Job: the rear cross wall of a tow robot's frame, which carries the brackets of a swinging tow arm. Sizes in mm from the floor on the centre line, x to the left, z up.

Requirements:
- Fit between side walls at x ±160, whose 40.4 high, 12 deep notches lie at z 190 and 350. The floor's underside is at z 125.
- Take two arm brackets, 12 thick, inner faces at x ±65, each with a 40 mm tab at z 290. Their pivot pulls rearward with up to 3,000 N, 70 behind the wall.
- Let the arm's lever and actuator through. At the wall they move within x ±32 and down to z 210; fingers need 25 all round.
- Carry scanners at (124, 178) and (-124, 208), each on four M5 at ±22, ±16, with a 15 mm plug in the middle.
- Carry a sounder at (126, 320), on two M4 62 apart, one above the other.
- 60 a year; used in rain.

The opening for the arm decides this plate. Moving parts reach x ±32, and 25 mm for fingers makes it 114 mm wide. It starts at z 180, 30 mm below the lowest part that moves through it, and runs out through the top edge, so that the actuator can be lowered in.

That leaves two uprights joined by a 55 mm band at the bottom. The brackets' slots begin about 8 mm from the opening, so the brackets stand close beside it and pull on the uprights. I choose 12 mm S235, which fills the side walls' notches. Tabs 8 mm deep hold it square for welding.

All outlines are laser-cut. The scanners' screw holes are drilled to 5.5 mm, and a 20 mm hole passes each 15 mm plug. The sounder gets a 14 mm hole for its lead and two M4 threads in the plate.

The model, in FreeCAD:

```python
"""Rear plate. Drawn in (x, z)"""

import FreeCAD as App
import Part
from FreeCAD import Vector

SIDES = (1, -1)  # left, right
CLEAR = {3: 3.4, 4: 4.5, 5: 5.5, 6: 6.6, 8: 9, 10: 11, 12: 13.5, 16: 17.5}
SIGNAL_PLUG = (12, 15, 42)
FRAME_X, FRAME_T = 160, 12
REAR_TOP = 400
FLOOR_Z = 125
TAB_L, TAB_H, TAB_PLAY = 40, 8, 0.4  # the plates locate each other for welding
REAR_TABS = (190, 350)
GAP_W, GAP_Z = 114, 180  # the rear plate is open from here up, for the actuator, the arm's ears and two leads
REAR_SCANNER_X = 124
REAR_SCANNER_Z = (178, 208)
REAR_SCANNER_SCREWS = [(x * 22, z * 16) for x in SIDES for z in SIDES]
PIVOT_Z = 290
CHEEK_X = 65  # inner faces of the pivot brackets
PORT_FRONT, PORT_MIDDLE, PORT_REAR, PORT_STEP = -292, -106, 124, 28
POWER_PORTS = {"left motor": (80, PORT_FRONT), "right motor": (-80, PORT_FRONT), "plus": (40, PORT_FRONT), "minus": (-40, PORT_FRONT), "charger": (-126, -362)}
SIGNAL_PORTS = {"left encoder": (120, PORT_FRONT), "right encoder": (-120, PORT_FRONT), "can": (0, PORT_FRONT), "scanner": (110, -355),
                "left release": (112, PORT_MIDDLE), "right release": (-112, PORT_MIDDLE),
                **{name: ((k - 4.5) * PORT_STEP, PORT_REAR)
                   for k, name in enumerate(("right scanner", "ethernet", "hood", "stops", "actuator", "sensor", "lock", "fan", "left scanner", "sounder"))}}
PORTS = POWER_PORTS | SIGNAL_PORTS
SOUNDER_AT = (PORTS["sounder"][0], 320)
SOUNDER_SCREWS = 62


def block(x, z, width, height):
    return Part.makeBox(width, height, FRAME_T, Vector(x - width / 2, z - height / 2, 0))


def holes(places, d):
    return [Part.makeCylinder(d / 2, FRAME_T + 2, Vector(x, z, -1)) for x, z in places]


plate = block(0, (FLOOR_Z + REAR_TOP) / 2, 2 * FRAME_X, REAR_TOP - FLOOR_Z)
plate = plate.fuse([block(0, z, 2 * (FRAME_X + TAB_H), TAB_L) for z in REAR_TABS]).removeSplitter()

cuts = [block(side * (CHEEK_X + FRAME_T / 2), PIVOT_Z, FRAME_T + TAB_PLAY, TAB_L + TAB_PLAY) for side in SIDES]
gap = block(0, REAR_TOP, GAP_W, 2 * (REAR_TOP - GAP_Z))
cuts.append(gap.makeFillet(15, [e for e in gap.Edges if e.BoundBox.ZLength > FRAME_T / 2]))

cuts += holes([SOUNDER_AT], 14)
for side, z in zip(SIDES, REAR_SCANNER_Z):
    cuts += holes([(side * REAR_SCANNER_X, z)], SIGNAL_PLUG[1] + 5)
    cuts += holes([(side * REAR_SCANNER_X + dx, z + dz) for dx, dz in REAR_SCANNER_SCREWS], CLEAR[5])
cuts += holes([(SOUNDER_AT[0], SOUNDER_AT[1] + side * SOUNDER_SCREWS / 2) for side in SIDES], 4)

result = plate.cut(cuts).removeSplitter()
Part.show(result)
```
